This end shield joins a servo motor to a robot and carries its front bearing; 8,000 are needed a year. All depths run from the flange face toward the motor. The robot side takes four 14 mm holes on a 215 mm circle, a 180 j6 spigot 4 mm high, and a pad 192 mm square clipped to 240 mm over the corners. A floating bearing, 80 mm outside and with two O-rings in its outer ring, lies at 19 to 35 mm and must slide in from behind; ahead of it a seal carrier rests on an 80 mm bore circlip at 6.5 to 9 mm. The stator meets the shield at 37.5 mm with a 180 mm register 2.8 mm deep, and four M10 screws, at x -84.5, y 52 mm seen from the motor side and its quarter turns, reach 15.5 mm in. Winding fills radii 57.5 to 75.3 mm from 17.7 mm on, though at its inner edge only from 20.6 mm on, and radii 75.3 to 85 mm from 14.8 mm on, and a film round it reaches radius 85.3 mm from 11.8 mm on; rotor parts start at 35.9 mm inside radius 47 and at 30.3 mm beyond radius 49.5. The bearing load reaches 5.1 kN, reversing. One side sees gear oil, the other joint must keep out splashes.

The reversing 5.1 kN has to pass from a deep bearing seat to the flange, round a winding that leaves little height. A356 from a gravity die suits the 11 mm flange. The hub has a wall of 5 to 6 mm and stands on a 6.5 mm floor. Eight gussets, 6 mm thick at the foot and 18 mm high at the hub, brace it; an R20 knee lets them run out low, under the winding. Their stress is estimated at 55 MPa against a fatigue limit near 60, so they need a load test.

Spigot, flange face and bearing bore are turned in one clamping, which keeps the front bearing true to the robot. The shaft's squareness also rests on the joint face and its teeth, which are turned from the other side and must run true to the first clamping. The bore runs straight through at 80 mm, broken only by the circlip's groove, so the shield slides over the bearing. Its rear mouth is tapered to lead in seals. Four turned teeth, 179.96 mm across and 2.5 mm high, centre it in the register without bottoming. A groove for a sealing bead passes inside the four screws, whose threads are blind and 19 mm deep.

The part in CadQuery (millimetres):

```python
"""Front shield."""

import math
import cadquery as cq

FLANGE_W, FLANGE_DIAGONAL, FLANGE_T, FLANGE_CORNER_R, FLANGE_BLEND_R = 192, 240, 11, 2, 1.5
FLANGE_PCD, FLANGE_HOLE_D = 215, 14
SPIGOT_D, SPIGOT_INNER_D, SPIGOT_H = 180, 170, 4  # j6
RECESS_Z, HUB_FACE_Z, HUB_D = 3, 1, 90
SHIELD_HALF = 95.5
CUT_BACK = 30.5
SHIELD_CORNER_R = 10
NOTCH_R = 6
TIE_X, TIE_Y, TIE_D, TIE_PITCH = 84.5, 52, 10, 1.5  # four tie screws in a pinwheel
TIE_TAP_DEPTH = 19
TIE_DRILL_DEPTH = 24
FRONT_STOCK = 1.5
DRAFT = 1
FRONT_CORE_DRAFT = 2
LEAD_IN = 0.5
WALL, ROOM_CORNER_R, ROOM_NOTCH_R, ROOT_R = 4.5, 1.5, 5, 1
PILOT_D = 179.96
PILOT_H = 2.5
TRIM_R, TRIM_L = 89.5, 12  # the screws' bosses reach just inside the pilot's circle; the fin that the lathe leaves there is milled off
GROOVE_W = 2
GROOVE_DEPTH = 1.15
RING_INSET, RING_CORNER_R, RING_TO_TIE = 2.5, 4, 7.7  # the bead follows the outline and passes inside the screws
FRONT_L = 37.5
CLIP_Z = 6.5
CLIP_GROOVE_D = 83.5
CLIP_GROOVE_W = 2.65
FRONT_BEARING = (50, 80, 16)
FRONT_FLOOR_Z, HUB_END_Z, HUB_INNER_R = 9.5, 34.5, 45
FRONT_RIBS, FRONT_RIB_T, FRONT_RIB_H, FRONT_RIB_END_R, FRONT_RIB_BLEND_R = 8, 6, 20, 76, 3  # gussets carry the bearing load from hub to floor
FRONT_RIB_KNEE = (53, 7, 20)  # from the axis, over the floor, and its radius: they run out under the winding head, 4.5 clear of its wire
HOUSING_FIT = 0.015


def tan(degrees):
    return math.tan(math.radians(degrees))


def polar(radius, degrees):
    return radius * math.cos(math.radians(degrees)), radius * math.sin(math.radians(degrees))


def pinwheel(x, y):
    """A point and its three quarter turns about the shaft."""
    return [(x, y), (-y, x), (-x, -y), (y, -x)]


TIES = pinwheel(-TIE_X, TIE_Y)
TIE_ANGLE = math.degrees(math.atan2(TIE_X, TIE_Y))
FLANGE_HOLES = pinwheel(*polar(FLANGE_PCD / 2, 45))


def profile(corners, plane="XZ", offset=0):
    """A closed outline through corners (u, v) or (u, v, radius); on XZ it is a half section (r, z)."""
    outline = cq.Workplane(plane).workplane(offset=offset)
    neighbours = zip([corners[-1], *corners], corners, [*corners[1:], corners[0]])
    for k, (before, corner, after) in enumerate(neighbours):
        spot = cq.Vector(corner[0], corner[1])
        start = spot
        if len(corner) > 2:
            radius = corner[2]
            back = (cq.Vector(before[0], before[1]) - spot).normalized()
            ahead = (cq.Vector(after[0], after[1]) - spot).normalized()
            half_angle = back.getAngle(ahead) / 2
            reach = radius / math.tan(half_angle)
            start, end = spot + back * reach, spot + ahead * reach
            middle = spot + (back + ahead).normalized() * (radius / math.sin(half_angle) - radius)
        outline = outline.lineTo(start.x, start.y) if k else outline.moveTo(start.x, start.y)
        if len(corner) > 2:
            outline = outline.threePointArc((middle.x, middle.y), (end.x, end.y))
    return outline.close()


def turned(corners, angle=360):
    """A half section revolved about the shaft."""
    return profile(corners).revolve(angle, (0, 0), (0, 1))


def lofted(*outlines):
    """A ruled solid through outlines."""
    return cq.Workplane(obj=cq.Solid.makeLoft([outline.val() for outline in outlines], True))


def round_shaft(body, count, start=0):
    """Copies of a body, spaced evenly round the shaft."""
    return body.newObject([body.val().rotate((0, 0, 0), (0, 0, 1), start + 360 * k / count) for k in range(count)])


def fourfold(corners):
    """The corners of one quarter, repeated round the shaft."""
    return [(*pinwheel(x, y)[k], radius) for k in range(4) for x, y, radius in corners]


def mirrored(side):
    """The corners of one side of a shape along X, and back along the other."""
    return [*[(x, -y, *r) for x, y, *r in side], *side[::-1]]


def body_corners(half, corner_r, notch_r):
    lobe = half - CUT_BACK
    return fourfold([(half, lobe, corner_r), (lobe, lobe, notch_r), (lobe, half, corner_r)])


def shield_outline(z, grow):
    return profile(body_corners(SHIELD_HALF + grow, SHIELD_CORNER_R + grow, NOTCH_R - grow), "XY", z)


def flange_outline(z, grow):
    half = FLANGE_W / 2 + grow
    clip = (FLANGE_DIAGONAL / 2 + grow) * math.sqrt(2) - half
    return profile(fourfold([(half, clip, FLANGE_CORNER_R + grow), (clip, half, FLANGE_CORNER_R + grow)]), "XY", z)


def joint_corners(inset, notch_r=None):
    """The body's outline moved in, with a detour round each tie screw."""
    half, lobe, off = SHIELD_HALF - inset, SHIELD_HALF - CUT_BACK - inset, inset - RING_INSET
    boss_r, turn_r = RING_TO_TIE + off, ROOM_CORNER_R if notch_r else RING_CORNER_R - off
    x, y = TIE_Y - boss_r, TIE_X - boss_r
    return fourfold([(half, lobe, SHIELD_CORNER_R - inset), (lobe, lobe, notch_r or NOTCH_R + inset), (lobe, y, turn_r), (x, y, boss_r), (x, half, turn_r)])


def room_outline(z, inset):
    """The shield's hollow."""
    return profile(joint_corners(inset, ROOM_NOTCH_R), "XY", z)


def foot_edges(body, z):
    """Where a wall rises from the flat face at z."""
    floor = body.faces().filter(lambda f: abs(f.Center().z - z) < 0.1).val()
    return body.newObject(floor.innerWires()[0].Edges())


def rib(inner_r, outer_r, floor_z, height, thickness):
    """A drafted rib along X, blended into the floor that it stands on."""
    half, foot, sunk = thickness / 2, thickness / 2 + 2, floor_z - 1
    side = [(foot, sunk), (foot, floor_z), (half, floor_z, 1.5), (half - height * tan(3), floor_z + height, 1)]
    return profile([*side, *[(-y, *rest) for y, *rest in side[::-1]]], "YZ", inner_r).extrude(outer_r - inner_r)


def tapped_hole(d, pitch, tap_depth, drill_depth):
    """A blind tapped hole from z = 0 down, with its drill's point."""
    core = (d - pitch) / 2
    return turned([(0, 1), (d / 2, 1), (d / 2, -tap_depth), (core, -tap_depth), (core, -drill_depth), (0, -drill_depth - core * tan(20))])


def ring_groove(corners, inset, face_z, width=GROOVE_W, depth=GROOVE_DEPTH):
    """The groove for a seal that follows a joint; it is cut to both sides of the face."""
    outer = profile(corners(inset - width / 2), "XY", face_z).extrude(depth, both=True)
    inner = profile(corners(inset + width / 2), "XY", face_z).extrude(depth, both=True)
    return outer.cut(inner)


def pilot_teeth(root_z, tip_z, stock):
    """Blanks of the four teeth; the shield's hollow trims them."""
    arc, r = 12, PILOT_D / 2 + stock
    tooth = turned([(r - 10, root_z), (r + 0.2, root_z), (r, tip_z), (r - 10, tip_z)], arc)
    return round_shaft(tooth, 4, 45 - arc / 2)


def boss_trims(face_z):
    """Where the bosses of the tie screws are milled flush with a joint face."""
    return (
        cq.Workplane("XY", origin=(0, 0, face_z))
        .polarArray(TRIM_R, TIE_ANGLE, 360, len(TIES))
        .rect(GROOVE_W, TRIM_L)
        .extrude(PILOT_H)
    )


FRONT_BORE_R = (FRONT_BEARING[1] + HOUSING_FIT) / 2


def front_casting():
    """The front shield as it leaves the die, which parts at the back of the flange."""
    stock, slope = FRONT_STOCK, tan(FRONT_CORE_DRAFT)
    face, joint, pilot_end = -stock, FRONT_L + stock, FRONT_L + PILOT_H + stock
    rim, hub_face, proud = -SPIGOT_H - stock, HUB_FACE_Z - stock, FLANGE_W / 2 - SHIELD_HALF
    bore, hub_end = FRONT_BORE_R - stock, HUB_END_Z + stock

    # for the winding head
    room = lofted(
        room_outline(pilot_end, WALL - PILOT_H * slope),
        room_outline(FRONT_FLOOR_Z, WALL + (joint - FRONT_FLOOR_Z) * slope),
    )
    room = room.faces("<Z").edges().fillet(ROOT_R + 0.4)
    room = room.cut(turned([(0, 0), (HUB_INNER_R + 10, 0), (HUB_INNER_R + 10, FRONT_FLOOR_Z),
                            (HUB_INNER_R + (hub_end - FRONT_FLOOR_Z) * slope, FRONT_FLOOR_Z, 3), (HUB_INNER_R, hub_end, 2), (0, hub_end)]))

    root, sunk, top, (knee, knee_h, knee_r) = HUB_INNER_R - 1, FRONT_FLOOR_Z - 1, FRONT_FLOOR_Z + FRONT_RIB_H, FRONT_RIB_KNEE
    flanks = []
    for z in (sunk, top):  # its flanks are blended into the hub
        wall, half = HUB_INNER_R + (hub_end - z) * slope, FRONT_RIB_T / 2 - (z - FRONT_FLOOR_Z) * tan(3)
        flanks.append(profile(mirrored([(wall - 1.5, half + 5), (wall + 0.5, half + 0.2, FRONT_RIB_BLEND_R), (wall + 6, half - 0.6)]), "XY", z))
    gusset = (
        lofted(*flanks)
        .union(rib(root, FRONT_RIB_END_R, FRONT_FLOOR_Z, FRONT_RIB_H, FRONT_RIB_T))
        .intersect(
            profile([(root, sunk), (FRONT_RIB_END_R, sunk), (FRONT_RIB_END_R, FRONT_FLOOR_Z), (knee, FRONT_FLOOR_Z + knee_h, knee_r), (root, top)])
            .extrude(2 * FRONT_RIB_T, both=True)
        )
    )

    # The body is blended into the flange, and both share their four flats
    casting = flange_outline(face, 5).extrude(FLANGE_T - face)
    casting = casting.union(lofted(shield_outline(FLANGE_T, proud + 0.03), shield_outline(joint, 0.03)))
    casting = foot_edges(casting, FLANGE_T).fillet(FLANGE_BLEND_R)
    casting = casting.intersect(
        lofted(flange_outline(face, (face - FLANGE_T) * tan(DRAFT)), flange_outline(FLANGE_T, 0), flange_outline(joint, -proud))
    )
    casting = casting.union(turned([(0, face), (0, rim), (SPIGOT_D / 2 + stock, rim), (SPIGOT_D / 2 + stock + 0.2, face, 1.5),
                                    (SPIGOT_D / 2 + stock + 2.2, face), (SPIGOT_D / 2, 0)]))
    casting = casting.union(pilot_teeth(joint, pilot_end, stock))
    casting = casting.cut(room)
    # Ring recess in the flange face, and the cored bore of the hub
    casting = casting.cut(turned([(0, rim), (SPIGOT_INNER_D / 2, rim), (SPIGOT_INNER_D / 2 - 0.8, RECESS_Z, 2.5), (HUB_D / 2 + 0.3, RECESS_Z, 1.5),
                                  (HUB_D / 2, hub_face), (bore, hub_face), (bore - hub_end * slope, hub_end), (0, hub_end)]))
    return casting.union(round_shaft(gusset, FRONT_RIBS))


FRONT_OUTSIDE = [(FLANGE_DIAGONAL / 2 + 3, 0), (SPIGOT_D / 2, 0), (SPIGOT_D / 2, LEAD_IN - SPIGOT_H), (SPIGOT_D / 2 - LEAD_IN, -SPIGOT_H),
                 (SPIGOT_INNER_D / 2 - 3, -SPIGOT_H)]
FRONT_BORES = [(HUB_D / 2 + 3, HUB_FACE_Z), (FRONT_BORE_R + LEAD_IN, HUB_FACE_Z), (FRONT_BORE_R, HUB_FACE_Z + LEAD_IN),
               (FRONT_BORE_R, HUB_END_Z + FRONT_STOCK + 1)]  # straight through, so that the shield slides on and off the bearing
HUB_END = [(HUB_INNER_R + 3, HUB_END_Z), (FRONT_BORE_R + LEAD_IN, HUB_END_Z), (FRONT_BORE_R - LEAD_IN, HUB_END_Z - 2)]  # leads the O-rings in
JOINT = [(FLANGE_DIAGONAL / 2 - 5, 0), (PILOT_D / 2, 0), (PILOT_D / 2, PILOT_H - LEAD_IN), (PILOT_D / 2 - LEAD_IN, PILOT_H),
         (PILOT_D / 2 - 6, PILOT_H)]  # heights over the joint face

shield = (
    front_casting()
    .cut(turned([*FRONT_OUTSIDE, (FRONT_OUTSIDE[-1][0], -10), (FRONT_OUTSIDE[0][0], -10)]))
    .cut(turned([*FRONT_BORES, (0, FRONT_BORES[-1][1]), (0, -2), (FRONT_BORES[0][0], -2)]))
    .cut(turned([*HUB_END, (HUB_END[-1][0], FRONT_L), (HUB_END[0][0], FRONT_L)]))
    .cut(cq.Workplane("XY", origin=(0, 0, CLIP_Z)).circle(CLIP_GROOVE_D / 2).extrude(CLIP_GROOVE_W))
    .cut(turned([(r, FRONT_L + h) for r, h in [*JOINT, (JOINT[-1][0], 5), (JOINT[0][0], 5)]]))
    .cut(boss_trims(FRONT_L))
    .cut(ring_groove(joint_corners, RING_INSET, FRONT_L))
    .cut(cq.Workplane("XY").pushPoints(FLANGE_HOLES).circle(FLANGE_HOLE_D / 2).extrude(FLANGE_T))
)
tie_hole = tapped_hole(TIE_D, TIE_PITCH, TIE_TAP_DEPTH, TIE_DRILL_DEPTH)
for x, y in TIES:
    shield = shield.cut(tie_hole.translate((x, y, FRONT_L)))

result = shield
```
